- Two of these in each actuator hold a sensor board up against the chassis and give the bottom cup something to be screwed to: 4,000 a year.
- Datum: inside of the cup's floor, on the standoff's own axis, z up.
- Cup: the floor is 0.35 mm thick with a 1.1 mm hole. An M1 screw, 2.2 mm long, comes from below, with thread lock on it. The cup's wall is 0.95 mm from the axis.
- Controller board, z 1.15 to 1.55: passed through a notch 1.88 mm wide, without touching.
- Sensor board, z 3.65 to 4.05: notch 1.1 mm wide, open at the board's edge.
- Chassis: M1 thread from z 4.05 to 5.65, open above.
- The cup comes off for repairs; the boards must then stay fixed.
- It is fitted from below, with the controller board already in place.

The board must stay put when the cup is removed, so the standoff is screwed into the chassis itself and the cup's screw goes into its foot. A plain spacer on one long screw would release both at once. Undoing the cup's screw also turns the standoff the way that loosens it, so the stud must go in with a stronger thread lock than the screw's.

It is turned from stainless 303. In aluminium, M1 threads that are undone for repairs would wear sooner.

- The body is 1.7 mm across and 3.65 mm long. That leaves 0.1 mm to the cup's wall and 0.35 mm of metal round the foot's thread.
- The stud is 2.1 mm long. Its first 0.85 mm is relieved to 0.7 mm, so the shoulder can seat on the board. The M1 thread above engages 1.15 mm.
- The foot is tapped M1 to 2.3 mm; the screw reaches 1.85 mm.
- A slot 1.05 mm wide and 0.3 mm deep across the foot takes a flat bit, the only way to drive it from below.

The model, in build123d:

```python
"""Standoff. Its stud screws the sensor board to the chassis; its slotted foot takes a base screw."""

from build123d import *

EDGE_BREAK = 0.1
SEAM_GAP = 0.1  # between the cup's rim and the chassis: the cup seats on the standoffs
THREAD_D = 1.0
THREAD_PITCH = 0.25
TAP_DRILL = THREAD_D - THREAD_PITCH
BASE_HEAD_H = 0.7
BASE_H = 4.8
FLOOR_T = 0.35
STANDOFF_D, STUD_L, RELIEF_D, RELIEF_L = 1.7, 2.1, 0.7, 0.85
DRIVER_SLOT_W, DRIVER_SLOT_H = 1.05, 0.3  # for a flat bit 1 thick
SPIGOT_H = 0.5
TAP_DEPTH, DRILL_DEPTH = 2.3, 2.9
BOARD_T = 0.4
BASE_Z = BASE_HEAD_H
CHASSIS_Z = BASE_Z + BASE_H + SEAM_GAP - SPIGOT_H
SENSOR_BOARD_Z = CHASSIS_Z - BOARD_T
STANDOFF_L = SENSOR_BOARD_Z - BASE_Z - FLOOR_T
STUD_TIP = STANDOFF_L + STUD_L
STANDING = (Align.CENTER, Align.CENTER, Align.MIN)
HANGING = (Align.CENTER, Align.CENTER, Align.MAX)


def rims(builder, diameter, *heights):
    """The round edges of that diameter at those heights."""
    return [e for e in builder.edges().filter_by(GeomType.CIRCLE)
            if abs(2 * e.radius - diameter) < 1e-4 and any(abs(e.arc_center.Z - z) < 1e-4 for z in heights)]


with BuildPart() as standoff:
    Cylinder(STANDOFF_D / 2, STANDOFF_L, align=STANDING)
    Cylinder(RELIEF_D / 2, STUD_TIP, align=STANDING)
    with Locations((0, 0, STUD_TIP)):
        Cylinder(THREAD_D / 2, STUD_L - RELIEF_L, align=HANGING)
    chamfer(rims(standoff, THREAD_D, STUD_TIP), EDGE_BREAK)
    Cylinder(THREAD_D / 2, TAP_DEPTH, align=STANDING, mode=Mode.SUBTRACT)
    Cylinder(TAP_DRILL / 2, DRILL_DEPTH, align=STANDING, mode=Mode.SUBTRACT)
    Box(DRIVER_SLOT_W, 2 * STANDOFF_D, DRIVER_SLOT_H, align=STANDING, mode=Mode.SUBTRACT)

result = standoff.part
```
